Bead rebounds off the work and strikes the roof of our wet blast cabinet, which is coated 3 mm sheet. Please design the protection for the middle bay of the roof's underside.

Two ribs, 40 mm wide and 40 mm deep, run across the roof and bound the bay: their facing sides are 695 mm apart. They are hollow sections with 4.8 mm outer corner radii, and their weld beads lie in the grooves that these leave against the roof. The side walls' inner faces are 1,494 mm apart. All four edges have weld beads in the corners. A lamp opening of 380 mm across by 480 mm front to back, with 20 mm corner radii, is centred between the side walls; its middle lies 295 mm behind the front rib's rear side. It must stay clear. Studs in this bay are flush underneath.

The air is wet, at up to 40 °C. Nothing may hang below the ribs, where tall parts pass. 40 a year.

Rubber gives way under bead where paint would be cut, so the bay gets a sheet of natural rubber, 6 mm thick. It is light in colour, which helps the lamps.

It is one flat piece, 1,464 x 691 mm, cut from sheet and bonded to the roof. At the ribs it stops 2 mm short so that it lies flat beside the weld beads; at the side walls it stops 15 mm short. The lamp opening is cut to its full 380 x 480 mm with the same 20 mm corners, so no rubber shades the light and no bare strip is left round it.

No screws are needed. The piece weighs about 5 kg and hangs on 0.83 m² of glue, some 60 N per square metre. As the studs are flush there are no holes in it, and at 6 mm it stays well above the ribs' lower faces.

The model, in build123d:

```python
"""Middle roof lining.

The origin is at the middle of the lamp opening: x runs to the right, y to the rear and z up. z = 0 is the lower face; the upper one is glued.
ROOF_RIB_Y (the ribs' middles) and LIGHT_Y (the opening's middle) are measured from the cabinet's front wall.
"""

import math
from build123d import *

WIDTH = 1500
HALF = WIDTH / 2
LINING = 6
LINING_GAP = 2
ROOF_RIB, ROOF_RIB_Y, ROOF_LINING_IN = 40, (365, 1100), 18
LIGHT_Y = 680
LIGHT_W = 380
LIGHT_L = 480
LIGHT_R = 20


def sin(degrees):
    return math.sin(math.radians(degrees))


def tan(degrees):
    return math.tan(math.radians(degrees))


CUT = Mode.SUBTRACT


def route(points, radii, closed=False):
    """Straights through the points, with an arc of the given radius at each corner; a negative one is a chamfer."""
    points, edges, ends = [Vector(p) for p in points], [], []
    for k, (here, r) in enumerate(zip(points, radii)):
        if not r:
            ends.append((here, None, here))
            continue
        back, on = (points[k - 1] - here).normalized(), (points[(k + 1) % len(points)] - here).normalized()
        if r < 0:
            ends.append((here - back * r, None, here - on * r))
            continue
        half = back.get_angle(on) / 2
        ends.append((here + back * (r / tan(half)), here + (back + on).normalized() * (r / sin(half) - r), here + on * (r / tan(half))))
    for k, (start, middle, end) in enumerate(ends):
        if middle is not None:
            edges.append(Edge.make_three_point_arc(start, middle, end))
        elif start != end:
            edges.append(Edge.make_line(start, end))
        if closed or k < len(ends) - 1:
            edges.append(Edge.make_line(end, ends[(k + 1) % len(ends)][0]))
    return Wire(edges)


def outline(*corners):
    """A sketch through (x, y) or (x, y, corner radius), facing +z."""
    if sum(a[0] * b[1] - a[1] * b[0] for a, b in zip(corners, corners[1:] + corners[:1])) < 0:
        corners = corners[::-1]
    return Face(route([c[:2] for c in corners], [c[2] if len(c) > 2 else 0 for c in corners], closed=True))


def block(x0, x1, y0, y1, z0, z1, r=0, mode=Mode.ADD):
    """Feature: a rectangle with corners of radius r, extruded from z0 to z1."""
    extrude(Pos(0, 0, z0) * outline((x0, y0, r), (x1, y0, r), (x1, y1, r), (x0, y1, r)), z1 - z0, mode=mode)


def pad(w, h, z0, z1, r=0, mode=Mode.ADD):
    """Feature: the same about the z axis."""
    block(-w / 2, w / 2, -h / 2, h / 2, z0, z1, r, mode)


x, rib = HALF - ROOF_LINING_IN, ROOF_RIB / 2 + LINING_GAP
with BuildPart() as lining:
    block(-x, x, ROOF_RIB_Y[0] + rib - LIGHT_Y, ROOF_RIB_Y[1] - rib - LIGHT_Y, 0, LINING)
    pad(LIGHT_W, LIGHT_L, 0, LINING, LIGHT_R, CUT)

result = lining.part
```
